When a robot's cabin door is fully open, its upright shaft must press a switch. This part sits on the shaft and does that. Datum: the shaft's axis and the top of the frame plate; x points away from the switch.

- Shaft end: 16.96 mm across, with a flat 8.0 mm from the axis between heights of 9.2 and 16 mm. With the door open, the flat faces 67 degrees clockwise from x, seen from above.
- Switch plunger: 5 mm across, along x, 17 mm to the left of the axis, 12 mm up. Its free tip is at x = −6.7. It trips after 1.5 mm of travel and must end at x = −9.
- The shaft opens anticlockwise through 110 degrees.
- Screw heads below reach 8.7 mm up; a motor bracket starts at 18 mm, but its screw heads hang down to 15.8 mm. Its leg stands 24 mm to the left of the axis.
- No adjustment in assembly; removable. 1,500 a year.

The switch must always trip at the same angle, so the bore carries the setting. It is D-shaped, 17.1 mm across with its flat at 8.05 mm, and, the right way up, fits the shaft at one angle only, give or take 2.6 degrees of play.

The cam is laser cut from 6 mm aluminium 6061, which gives outline and bore in one cut. It rests on the shoulder at 9.2 mm, clear of the screw heads, and ends at 15.2 mm, 0.6 mm under the heads of the motor bracket's screws. The plunger meets it near mid-thickness.

A 24 mm disc surrounds the bore. From it a nose reaches 20 mm to the side, just past the plunger's outer edge at 19.5 mm. Its straight face lies 9 mm from the axis and stands square to the plunger when the door is open. The plunger is then in by 2.3 mm, 0.8 mm past its trip point. On a 17 mm lever that is about 3 degrees before the end.

An M3 thread runs in square to the flat, so the set screw bears on it and clamps the cam. Its narrow tip can't be trusted to square the cam, though. With the bore pushed over by the screw, the gap at the flat is 0.12 mm, which lets the cam stand 2.6 degrees off either way. That is 0.77 mm at the plunger: with a nose drawn square to it, the switch may trip only at the very end or, with the laser's tolerance, not at all.

The nose is therefore turned 2.6 degrees anticlockwise about the bore, seen from above. The cam is held clockwise against the shaft's flat, the way the plunger pushes it, while the screw is tightened, which brings the plunger to x = −9. If the cam ends up off this stop, the plunger only goes in further, by under 5 of its 6 mm, and the switch trips sooner. The laser may widen the gap at the flat to 0.2 mm at most: the cam then stands 2 degrees further clockwise and the plunger ends 0.6 mm short of x = −9, still 0.2 mm past its trip point.

CAD program (CadQuery, mm):

```python
"""Limit cam. Drawn for the open door, with its bore square on the shaft's flat. Held clockwise in the bore's play, its nose stands square to the plunger. z = 0 is its underside, 9.2 mm above the frame plate."""

import math
import cadquery as cq

LINK_BEARING = -87
DOOR_SWING = 110
UPPER_SEAT = 17
CAM_T = 6
CAM_D = 24
CAM_FLAT = 9
CAM_LEVER = 17
CAM_PLAY = 0.1
CAM_LEAD = 2.6  # degrees that the nose is turned ahead, to make up for the bore's play
JOURNAL_FLAT = 8
GRUB_BEARING = LINK_BEARING - 90
GRUB_D = 3

bore_radius = (UPPER_SEAT + CAM_PLAY) / 2
bore_flat = JOURNAL_FLAT + CAM_PLAY / 2
half_chord = math.sqrt(bore_radius**2 - bore_flat**2)

bore = (
    cq.Workplane("XY")
    .moveTo(bore_flat, half_chord)
    .threePointArc((-bore_radius, 0), (bore_flat, -half_chord))
    .close()
    .extrude(CAM_T)
)
grub = cq.Workplane("YZ", origin=(0, 0, CAM_T / 2)).circle(GRUB_D / 2).extrude(CAM_D)

nose = (
    cq.Workplane("XY")
    .polyline([(-CAM_FLAT, 0), (CAM_D / 2 - 1, 0), (6 - CAM_FLAT, CAM_LEVER + 3), (-CAM_FLAT, CAM_LEVER + 3)])
    .close()
    .extrude(CAM_T)
    .edges("|Z")
    .fillet(1.5)
    .rotate((0, 0, 0), (0, 0, 1), CAM_LEAD)
)

cam = (
    cq.Workplane("XY")
    .circle(CAM_D / 2)
    .extrude(CAM_T)
    .union(nose)
    .cut(bore.rotate((0, 0, 0), (0, 0, 1), GRUB_BEARING + DOOR_SWING))
    .cut(grub.rotate((0, 0, 0), (0, 0, 1), GRUB_BEARING + DOOR_SWING))
)

result = cam
```
